This piece closes the top of a robot's box at the front, between the front panel and the lid, and carries an antenna.

- Datum: the front panel's inner face, x = 0 going rearward, on the centre line.
- It lies on two aluminium cross bars, at x = 0 to 4 and from 53.5 on, and is joined to them for good. The lid starts 61.5 behind the datum and needs a 3 mm drain gap. The side panels' inner faces are at y = ±378.5.
- Its top must be flush with the panels, 6 mm above the bars.
- Two 40 x 40 mast posts pass through, centred at x = 24, y = ±150. A rubber seal needs 4 mm round each.
- The antenna's arm takes four M5 screws from above at x = 14.5 and 38.5, y = ±40. Its lead comes down at x = 26.5, y = 0.
- Antenna and arm weigh 1 kg, 122 mm ahead of those screws' middle, in 2 g bumps.
- Rain.
- 50 a year.

The 6 mm between bars and panel tops sets the thickness, and that also gives M5 threads 6 mm of length, more than their diameter. So the antenna's arm screws straight into the plate and needs no nuts underneath. In a bump the antenna asks 20 N x 122 mm / 24 mm = 100 N of one row of two screws, which is little.

I cut it by laser from 5052-H32, which welds to the aluminium bars, and tap the four holes. It measures 58.5 x 757, which leaves the drain gap at the lid.

The posts get notches that are open at the front edge, 48 wide and 48 deep. That leaves 4 mm for the seal on all sides, and a strip of 10.5 mm behind each post keeps the plate in one piece. A 16 mm hole lets the antenna's lead down under the arm.

The model, in CadQuery:

```python
"""Front cap. Its origin is the middle of the robot's box, level with the bars' tops, and +x is forward: the brief's datum lies at x = 688.5."""

import cadquery as cq

BODY_L, BODY_W, TOP_Z = 1380, 760, 840
SHEET = 1.5
INNER_X, INNER_Y = BODY_L / 2 - SHEET, BODY_W / 2 - SHEET
ANGLE_WALL = 4
CAGE_TOP = TOP_Z - 6
CAP_X, CAP_T, CAP_CABLE_X = 630, TOP_Z - CAGE_TOP, 662
AERIAL_Y = (150, 280)
AERIAL_STUD = 16
PROFILE = 40
MAST_X = INNER_X - ANGLE_WALL - PROFILE / 2
MAST_Y = 150
MAST_SEAL = PROFILE + 2 * ANGLE_WALL
ANTENNA_SCREWS = [(x, y) for x in (650, 674) for y in (-40, 40)]
mast = True

part = (
    cq.Workplane("XY")
    .box(INNER_X - CAP_X, 2 * INNER_Y, CAP_T, centered=(False, True, False))
    .translate((CAP_X, 0, 0))
)
part = part.cut(cq.Workplane("XY").center(CAP_CABLE_X, 0).circle(8).extrude(CAP_T))
part = part.cut(cq.Workplane("XY").pushPoints(ANTENNA_SCREWS).circle(2.5).extrude(CAP_T))

if mast:
    seal = (
        cq.Workplane("XY")
        .rect(MAST_SEAL + 10, MAST_SEAL)
        .extrude(CAP_T)
        .edges("|Z")
        .fillet(2)
    )
    for y in (-MAST_Y, MAST_Y):
        part = part.cut(seal.translate((MAST_X + 5, y, 0)))
else:
    part = part.cut(
        cq.Workplane("XY")
        .pushPoints([(CAP_CABLE_X, -y) for y in AERIAL_Y])
        .circle((AERIAL_STUD + 0.3) / 2)
        .extrude(CAP_T)
    )

result = part
```
